The front part of a 50 t cart's deck, a 12 mm plate, needs crosswise support every 340 mm. Each support spans 1470 mm between two upright 15 mm webs and can be welded to them and to the deck. Cables and drives leave about 200 mm free below the deck. At worst two feet of a machine stand over one support, each 200 x 200 mm with 123 kN, 800 mm apart about the middle. Ninety are needed a year.

Cold-formed channel, sawn square to 1470 mm, gives the depth without any welding of its own. It stands upright, 180 mm high with 60 mm flanges, 8 mm thick all over. The upper flange lies against the deck, so 340 mm of deck plate works with it, and together they have a section modulus of about 146,000 mm³ at the lower edge. That allows for the bends, which the program draws sharp and which have a radius of about 12 mm inside.

The ends decide how high it must be. A channel 140 mm high would have about 101,000 mm³. If its ends were free, the feet would give 123 × 0.335 = 41 kN m and 408 MPa, past the yield of S355. Clamped by rigid webs, they would take 123 × 0.335 × 1.135/1.47 = 32 kN m, which is 315 MPa. But a 15 mm web bends sideways under the end of a support, so the ends take less and the middle more, and that channel would have no sure reserve in S355. At 180 mm, which the free 200 mm allow, it bears 282 MPa even if its ends are free. That rules out S235 and leaves a reserve of a quarter in S355. The end welds still carry the whole load into the webs, so they matter and a proof load should confirm them. The open side leaves all welds within reach.

The part in CadQuery (millimetres):

```python
"""Joist."""

import cadquery as cq

SIDE_Y = 1145
WHEEL_Y = 940
HOUSING_S = SIDE_Y - WHEEL_Y
WEB_Y = WHEEL_Y - HOUSING_S  # inner face of the inner web
JOIST_T = 8

length = 2 * WEB_Y
width = 180  # its height as it stands, so its middle lies 90 below the deck plate
height = 60
wall = JOIST_T

result = (
    cq.Workplane("XY")
    .box(length, width, height, centered=(True, True, False))
    .faces(">Z")
    .workplane()
    .rect(length, width - 2 * wall)
    .cutBlind(-(height - wall))
)
```
